- Sits in the GL45 cap of a solvent bottle or waste can, carries a radar level sensor and leads the liquid line through. The cap must turn under it without twisting the line.
- Datum: middle of the bottle's rim, z up.
- Cap: a sleeve of 26 mm bore from z = -5 to the cap's top at 5.5; below it 30 mm is free across.
- Sensor: 64 g, 55 mm wide, underside at z = 8.5, front edge at x = 6. It swings up on a 2.5 mm coiled spring pin (ISO 8750) at x = -39, z = 8.5, between ears 24.6 mm apart. Its sides have notches 1 mm deep at x = -14, lower edge at z = 19.3. It should open with about 10 N at the front edge.
- Radar and filling funnel need 16 mm clear at x = -3.
- Line: 4.8 mm, at x = 9.4, leaving away from the sensor. The waste can's line is 3.2 mm and sits in a PTFE insert, 4.9 mm across, pressed into the same hole. Air must enter as liquid leaves, and leave the can as waste enters.
- Vapour of alcohols, heptane and ethyl acetate.
- 4,000 a year.

The part needs springs that live in solvent vapour, so I mould it in PEEK; PP would swell in heptane.

- **Swivel:** four fingers hang 14 mm down through the sleeve with 0.2 mm clearance. Their beads catch 0.45 mm under its end, on a ramp of about 35 degrees, so the holder turns freely and still pulls out.
- **Sensor hooks:** two arms, 10 mm wide and at most 1.5 mm thick, reach 0.5 mm into the notches. Opening with 10 N loads them with 10 N x 45 / 25 = 18 N, 9 N each. The barb's underside, at 39 degrees and with friction of 0.2, pushes an arm outward with H for a lift of 1.9 H. The lift acts 1.5 mm inside the arm's middle, and so bends it outward too. Clamped at the plate, an arm (I = 1.7 mm4 on average, with its taper and the core's recess) gives H x (11.4^3 / 3 + 1.9 x 1.5 x 11.4^2 / 2) / (3,700 x 1.7) = 0.108 H mm. To bend 0.5 mm it takes H = 4.6 N, which is 9 N of lift each, or 10 N at the front edge; the plate's own give may take a fifth off, which leaves 8 N. Arms of 1.8 mm would take up to 18 N at the front edge. The force must be measured on the first mouldings, while the mould can still be cut to thicken the arms; the plate stands out 0.3 mm beyond them and leaves room for it. A window in the plate below each barb lets a straight core form it.
- **Plate:** 3 mm thick, with the 16 mm opening under the sensor. The 1.5 mm vent lies just in front of the sensor, which would otherwise cover it.
- **Line:** it passes a 4.8 mm hole, then an arched window in a ribbed upright, which leads it away from the sensor.
- **Hinge:** a 24 mm knuckle, drilled 2.8 mm for the pin, which leaves a wall of 1.45 mm. A 2.6 mm hole would be too tight: between the ears the coiled pin springs back toward its free 2.65 to 2.78 mm, and would bind.

The model, in build123d:

```python
"""Tube holder."""

from build123d import *

Y = Vector(0, 1, 0)
CUT = Mode.SUBTRACT
CAP_TOP = 5.5
SLEEVE_END = -5
PLATE_Z, PIVOT_X, PIN_D = CAP_TOP + 3, -39, 2.5  # top of the tube holder's plate, and the sensor's hinge
LINE_D = 4.8


def spots(way, *points):
    """Places on a face that looks along way."""
    return [Plane(p, z_dir=way).location for p in points]


def block(xs, ys, zs, mode=Mode.ADD):
    with Locations((sum(xs) / 2, sum(ys) / 2, sum(zs) / 2)):
        Box(*[abs(b - a) for a, b in (xs, ys, zs)], mode=mode)


def rods(places, d, start, end, mode=Mode.ADD):
    with Locations(*[p * Pos(0, 0, (start + end) / 2) for p in places]):
        Cylinder(d / 2, abs(end - start), mode=mode)


def prism(plane, points, start, end, mode=Mode.ADD):
    """An outline of (u, v) or (u, v, corner radius), extruded along the plane's normal."""
    extrude(plane.offset(start) * outline(points), end - start, dir=plane.z_dir, mode=mode)


def spin(points, mode=Mode.ADD):
    """An outline of (r, z), revolved about z."""
    revolve(Plane.XZ * outline(points), Axis.Z, mode=mode)


def outline(points):
    with BuildSketch() as sketch:
        with BuildLine():
            Polyline([p[:2] for p in points], close=True)
        make_face()
        for u, v, r in (p for p in points if len(p) == 3):
            fillet(sketch.vertices().sort_by_distance((u, v, 0))[0], r)
    return sketch.sketch


def rounded(w, h, r, at=(0, 0)):
    with BuildSketch() as sketch, Locations(at):
        RectangleRounded(w, h, r) if r else Rectangle(w, h)
    return sketch.sketch


def drafted(sketch, z0, z1, draft):
    """A sketch drawn from z0 to z1, narrowing on its way."""
    body = extrude(sketch, abs(z1 - z0), taper=draft, mode=Mode.PRIVATE)
    return Pos(0, 0, z0) * (body if z1 > z0 else body.mirror(Plane.XY))


SENSOR_W = 55
HOOK_X = -14
HOOK_Z = PLATE_Z + 10.5
LINE_X = 9.4
ARCH, ARCH_X = [(-5, PLATE_Z), (5, PLATE_Z), (4, 44, 3.9), (-4, 44, 3.9)], (13, 17)
HINGE, KNUCKLE_W, BEAD_Z = spots(Y, (PIVOT_X, 0, PLATE_Z)), 24, SLEEVE_END - 1.3
FINGER = [(11.35, CAP_TOP), (11.5, BEAD_Z - 2.2), (12.7, BEAD_Z - 2.2), (13.45, BEAD_Z), (13.45, SLEEVE_END - 0.75), (12.8, SLEEVE_END + 0.2), (12.8, CAP_TOP)]


def barb_window(top=HOOK_Z):
    return drafted(rounded(4.6, 2.7, 0, (HOOK_X, SENSOR_W / 2 - 0.65)), CAP_TOP, top, 1)


def spigot_slits():
    return [drafted(Rot(0, 0, a) * rounded(30, 12.5, 0), FINGER[1][1], CAP_TOP, 1) for a in (0, 90)]


top, half, neck = PLATE_Z, SENSOR_W / 2, KNUCKLE_W / 2
with BuildPart() as hook:
    block((HOOK_X - 5, HOOK_X + 5), (20, half + 2), (CAP_TOP, top))
    add(drafted(rounded(10, 1.5, 0, (HOOK_X, half + 0.95)), top, HOOK_Z + 3, 1))  # its thickness sets the opening force
    prism(Plane.YZ, [(half + 0.6, HOOK_Z), (half - 0.5, HOOK_Z + 0.9), (half - 0.5, HOOK_Z + 1.3), (half + 0.6, HOOK_Z + 3)], HOOK_X - 2, HOOK_X + 2)
    add(barb_window(), mode=CUT)
with BuildPart() as part:
    prism(Plane.XY, [(PIVOT_X, -neck), (-32, -neck), (-26, -25, 8), (12, -25, 12), (28, -13, 6), (28, 13, 6), (12, 25, 12), (-26, 25, 8),
                     (-32, neck), (PIVOT_X, neck)], CAP_TOP, top)
    rods(HINGE, 5.7, -neck, neck)
    rods(HINGE, PIN_D + 0.3, -neck, neck, CUT)  # clears the coiled pin, which is up to 2.78 when free
    spin(FINGER)
    add(spigot_slits(), mode=CUT)
    add([hook.part, hook.part.mirror(Plane.XZ)])
    add(drafted(rounded(3.2, 28, 0, (15, 0)), top, 50, 0.6))
    fillet(part.edges().filter_by(Axis.X).group_by(Axis.Z)[-1], 5)
    for y in (-9, 9):
        add(drafted(rounded(8, 2.4, 0, (19, y)), top, 47, 0.6))
    prism(Plane.YZ, ARCH, *ARCH_X, CUT)
    for place, d in ((Pos(LINE_X, 0), LINE_D), (Pos(-3, 0), 16), (Pos(7, 6), 1.5)):  # line; radar and funnel; vent
        rods([place], d, CAP_TOP, top, CUT)

result = part.part
```
